- Drives the rotating ball nut of a robot's vertical axis by a 5 mm HTD belt, 15 wide.
- The motor has a 22-tooth pulley, whose flanges guide the belt, and runs at 5000 rpm. The screw's lead is 50 mm; at least 2 m/s is wanted, with as much force as possible. The nut allows 2610 rpm.
- Belt pull 220 N at peak.
- Datum: the nut's end face. Its neck is 42 mm across, with six M4 threads on a 34 mm circle, 11 deep. A 25 mm shaft passes through the middle. The belt runs from 1 mm behind the end face to 14 mm beyond it.
- On the nut's side a fixed plate lies 4 mm behind the end face. On the far side another pulley's rim begins 22 mm from the end face, hollow within radius 30.
- Clean and dry, in a closed housing; 600 a year.

Speed fixes the tooth count. 2 m/s needs 2400 rpm at the nut, and the nut allows 2610. With 22 teeth on the motor, 42 teeth would run it too fast and 46 too slow. Of the 43 to 45 that fit, 45 gives the most force, at 2444 rpm.

Toothed bar in 6061 can be bought, so at 600 a year I saw slices and turn them instead of cutting teeth. Hard anodising protects the flanks.

The pulley is 19 mm wide for a 15 mm belt. A recess, 42 mm across and 2 deep, centres it on the nut's neck, so it starts 2 mm behind the end face, clear of the fixed plate by 2. It ends 17 mm beyond, 5 short of the next rim.

Six M4 screws pass through plain holes. Their heads stand out 4 mm but lie within radius 20.5, over the neighbour's hollow. The 26.5 mm bore clears the shaft by 0.75.

The model, in build123d:

```python
"""Ball nut pulley. z = 0 is its end toward the fixed plate, and z runs away from the nut, whose end face lies at z = 2."""

from functools import cache
from math import cos, hypot, pi, radians, sin, tan
from typing import NamedTuple
from build123d import *

UP = (0, 0, 1)
DOWN = (0, 0, -1)
CUT = Mode.SUBTRACT
PITCH, FINE_PITCH = {3: 0.5, 4: 0.7, 5: 0.8, 6: 1, 8: 1.25}, 1
CLEAR = {3: 3.4, 4: 4.5, 5: 5.5, 6: 6.6, 8: 9}
LEAD_IN = 0.5


class Holes(NamedTuple):
    """A pattern of like holes: plain (through), flat (counterbore), sunk, tapped (blind), nut (tapped through) or reamed (blind)."""

    at: list
    way: tuple
    d: float
    depth: float
    kind: str = "plain"
    fine: bool = False

    def pitch(self):
        return FINE_PITCH if self.fine else PITCH.get(self.d, 0)

    def places(self, lift=0):
        out = -Vector(self.way)
        return [Plane(Vector(p) + out * lift, z_dir=out).location for p in self.at]

    def threads(self):
        return [thread(self.d, p, Vector(p) + Vector(self.way) * self.depth, pitch=self.pitch()) for p in self.at]


def holes(spots, z, way, d, depth, kind="plain", fine=False):
    return Holes([(x, y, z) for x, y in spots], way, d, depth, kind, fine)


def thread(d, start, end, male=False, pitch=None):
    return {"male": male, "d": d, "pitch": pitch or PITCH[d], "from": list(start), "to": list(end)}


def polar(r, angle, x=0):
    return x + r * cos(radians(angle)), r * sin(radians(angle))


def circle_of(d, count, first=0, x=0):
    return [polar(d / 2, first + 360 * k / count, x) for k in range(count)]


def broken(*points):
    """A turned section from (r, z) corners; a third number is the corner's chamfer."""
    out = []
    for k, (r, z, *edge) in enumerate(points):
        for other in (points[k - 1], points[(k + 1) % len(points)]) if edge else ():
            share = edge[0] / hypot(other[0] - r, other[1] - z)
            out.append((r + (other[0] - r) * share, z + (other[1] - z) * share))
        out += [] if edge else [(r, z)]
    return out


SEAT_DEPTH = 2
BELT_PITCH = 5
BELT_LINE = 0.57
GROOVE_R, GROOVE_DEPTH, GROOVE_FLARE, GROOVE_LIP = 1.6, 2.16, 6, 0.48  # HTD 5M, ISO 13050
LIFT_TEETH = (22, 45)


def tip_radius(teeth):
    return teeth * BELT_PITCH / (2 * pi) - BELT_LINE


SUNK_HEAD = 9.1
NUT_D = 42
NUT_SPOTS = circle_of(34, 6, 30)
PULLEY_BORE = 26.5
LIFT_PULLEY_W = 19
PULLEY_REGISTER = [(PULLEY_BORE / 2, SEAT_DEPTH), (NUT_D / 2, SEAT_DEPTH), (NUT_D / 2, 0, LEAD_IN)]


def pulley_rim(teeth, width):
    """The turned section stands just outside the teeth, and only chamfers their ends."""
    return [(tip_radius(teeth) + 0.3, z, 1.1) for z in (0, width)]


LIFT_PULLEY_SECTION = broken(*PULLEY_REGISTER, *pulley_rim(LIFT_TEETH[1], LIFT_PULLEY_W), (PULLEY_BORE / 2, LIFT_PULLEY_W))
LIFT_PULLEY_HOLES = holes(NUT_SPOTS, LIFT_PULLEY_W, DOWN, CLEAR[4], LIFT_PULLEY_W - SEAT_DEPTH)


def outline(points, rounds=None):
    """A sketch through points; rounds gives the radius at some of them, by their number."""
    with BuildSketch() as sketch:
        with BuildLine():
            Polyline(*points, close=True)
        make_face()
        for k, radius in (rounds or {}).items():
            fillet(sketch.vertices().sort_by_distance((*points[k], 0))[0], radius)
    face = sketch.face()
    return Sketch([face if face.normal_at().Z > 0 else -face])


def turned(section, at=(0, 0), mode=Mode.ADD):
    revolve(Pos(*at) * (Plane.XZ * outline(section)), Axis((*at, 0), UP), mode=mode)


def raised(sketch, z0, z1, taper=0, mode=Mode.ADD):
    """Extrudes a sketch that lies at z0 toward z1; it narrows by taper on the way."""
    face = (Pos(0, 0, z0) * sketch).face()
    extrude(face if z1 > z0 else -face, abs(z1 - z0), taper=taper, mode=mode)


def drilled_depth(pattern):
    return pattern.depth + {"tapped": 3 * pattern.pitch(), "reamed": 1}[pattern.kind]


def core_d(pattern):
    return pattern.d - {"tapped": pattern.pitch(), "nut": pattern.pitch(), "reamed": 0.2, "dowel": 0.2}.get(pattern.kind, 0)


def hole_shape(pattern):
    r, depth = pattern.d / 2, pattern.depth
    section = [(0, 0), (r, 0), (r, -depth), (0, -depth)]
    if pattern.kind in ("tapped", "reamed"):
        core, bottom = core_d(pattern) / 2, drilled_depth(pattern)
        section[3:] = [(core, -depth), (core, -bottom), (0, -bottom - core / tan(radians(59)))]
    if pattern.kind == "sunk":
        section[1:2] = [(SUNK_HEAD / 2, 0), (r, r - SUNK_HEAD / 2)]
    with BuildPart() as hole:
        turned(section)
    return hole.part


def drill(*patterns):
    for pattern in patterns:
        shape = hole_shape(pattern)
        with Locations(*pattern.places()):
            add(shape, mode=CUT)


@cache
def toothed(teeth):
    """A pulley's end view: round-bottomed grooves that flare out into rounded lips."""
    tip = tip_radius(teeth)
    centre = tip - GROOVE_DEPTH + GROOVE_R
    with BuildSketch() as gap:
        with BuildLine():
            bottom = CenterArc((centre, 0), GROOVE_R, 90 + GROOVE_FLARE, 180 - 2 * GROOVE_FLARE)
            Polyline(bottom @ 0, bottom @ 0 + polar(2, GROOVE_FLARE), bottom @ 1 + polar(2, -GROOVE_FLARE), bottom @ 1)
        make_face()
    with BuildSketch() as wheel:
        Circle(tip)
        with PolarLocations(0, teeth):
            add(gap.sketch, mode=CUT)
        fillet([v for v in wheel.vertices() if hypot(v.X, v.Y) > tip - 0.01], GROOVE_LIP)
    return wheel.sketch


@cache
def make_ball_nut_pulley():
    with BuildPart() as pulley:
        raised(toothed(LIFT_TEETH[1]), -1, LIFT_PULLEY_W + 1)
        turned(LIFT_PULLEY_SECTION, mode=Mode.INTERSECT)
        drill(LIFT_PULLEY_HOLES)
    return pulley.part


result = make_ball_nut_pulley()
```
